A robot's base joint ends its turn against a stop pin that slides along a curved slot in an iron roof, 27 mm thick. The slot is 24.5 mm wide and follows a radius of 176 mm about the joint's axis. The pin's 24 mm tongue comes through and ends 2 mm below the roof, with two M12 threads on that radius, 8 degrees either side of its middle. A part is needed under the roof that travels with the pin, 31 degrees each way, and stops it from tipping out when it is struck; the worst blow tries to lift it with roughly 65 kN. The room below is free between radii of 94 and 213 mm. One per robot, 30 a year.

What holds the pin down has to be wider than the slot. A straight plate would clear the room too, since it turns with the pin, but only one that follows the slot's curve laps the roof evenly. So this is a curved plate with round ends on the 176 mm radius, 48 mm wide. It laps the roof by nearly 12 mm on each side and stays between radii of 152 and 200, clear of everything in the room.

Under the blow each side takes about 32 kN, some 18 mm from the plate's middle line. The screw's head holds the plate up about 5 mm from that line, so the lever is 13 mm. The half of the plate that is struck is 48 mm long, less the 13.5 mm hole, and at 12 mm thick it then sees about 500 MPa. S355 yields at 355 and would bend, so the plate is cut from wear steel of 450 HB, which yields at about 1100, twice what the blow asks.

The shape is flat, so it is cut by laser and painted. Two 13.5 mm holes, 49 mm apart, take the M12 screws; the laser cuts them too, as this steel is hard to drill. Bolted to the tongue it keeps 2 mm from the roof, so it does not drag when the pin slides.

The model, in CadQuery:

```python
"""J1 keeper."""

import math
import cadquery as cq

CLEAR = {3: 3.4, 4: 4.5, 5: 5.5, 6: 6.6, 8: 9, 10: 11, 12: 13.5, 16: 17.5}  # ISO 273, medium


def polar(radius, angle):
    return radius * math.cos(math.radians(angle)), radius * math.sin(math.radians(angle))


def arc_slot(plane, radius, angle, half):
    """The outline of a round-ended slot that follows a circle about the origin, to this angle on both sides of +x."""
    outer, inner = radius + half, radius - half
    return (
        plane.moveTo(*polar(outer, -angle))
        .threePointArc((outer, 0), polar(outer, angle))
        .tangentArcPoint(polar(inner, angle), relative=False)
        .threePointArc((inner, 0), polar(inner, -angle))
        .tangentArcPoint(polar(outer, -angle), relative=False)
        .close()
    )


FOOT_TOP = 120
FOOT_WEB = 30
FOOT_CEILING, FOOT_ROOF = FOOT_TOP - FOOT_WEB - 2, FOOT_TOP - 5  # the roof between them carries the arm's whole tilting moment
SLIDER_R = 176
SLIDER_HALF = 8
SLIDER_LOW = FOOT_CEILING - FOOT_ROOF - 2
KEEPER_W = 48
KEEPER_T = 12  # in wear steel 450 HB; S355 would bend under the blow
SLIDER_THREADS = [polar(SLIDER_R, side * SLIDER_HALF) for side in (-1, 1)]

keeper = (
    arc_slot(cq.Workplane("XY", origin=(0, 0, SLIDER_LOW)), SLIDER_R, SLIDER_HALF, KEEPER_W / 2)
    .extrude(-KEEPER_T)
    .pushPoints(SLIDER_THREADS)
    .hole(CLEAR[12], KEEPER_T)
)

result = keeper
```
